The frame of a mobile robot carries a column on two lengthwise bars. A cross member holds the front ends of these bars.

1. It spans two upright mild steel posts whose inner faces are 282 mm apart.
2. It lies against the underside of a steel top plate. The plate's front rim reaches from 3 mm ahead of the posts' front edges to 16 mm behind them. The member and its joints stay under this rim.
3. The two bars are mild steel, 20 mm wide and 25 mm high. They butt against its rear face 57 mm to each side of mid-span, with their tops against the plate.
4. Each bar presses down with up to 700 N when the robot brakes with its arms stretched.
5. The joints are permanent. The frame is used indoors.
6. 40 are needed a year.

Two forces of 700 N act 84 mm from the posts, so the bending moment is 700 × 84 = 58,800 N mm. A flat bar 12 mm wide and 25 mm high has a section modulus of 12 × 25² / 6 = 1,250 mm³. The stress is 47 MPa, well below the 235 MPa yield of S235, without counting any help from the top plate.

The 25 mm height matches the bars, so their whole end faces bear on it. With its front face level with the posts' edges, the 12 mm width leaves 4 mm of rim behind it for a weld.

S235 welds readily to the rest of the frame. Bright bar comes in this section, so the only cut is to the 282 mm length. It needs no holes. Powder coating follows after the frame is welded.

The model, in CadQuery:

```python
"""Lintel, drawn on end: z runs along its length from post to post, x is its width towards the rear, and y points up to the top plate. The origin is the middle of one end."""

import cadquery as cq

BAY_X = 155
POST_T = 8
LINTEL_W = 12
BEARER = (20, 25)
BRACKET_T = 6

POST_X = BAY_X - BRACKET_T - POST_T / 2
LINTEL_L = 2 * POST_X - POST_T

result = cq.Workplane("XY").rect(LINTEL_W, BEARER[1]).extrude(LINTEL_L)
```
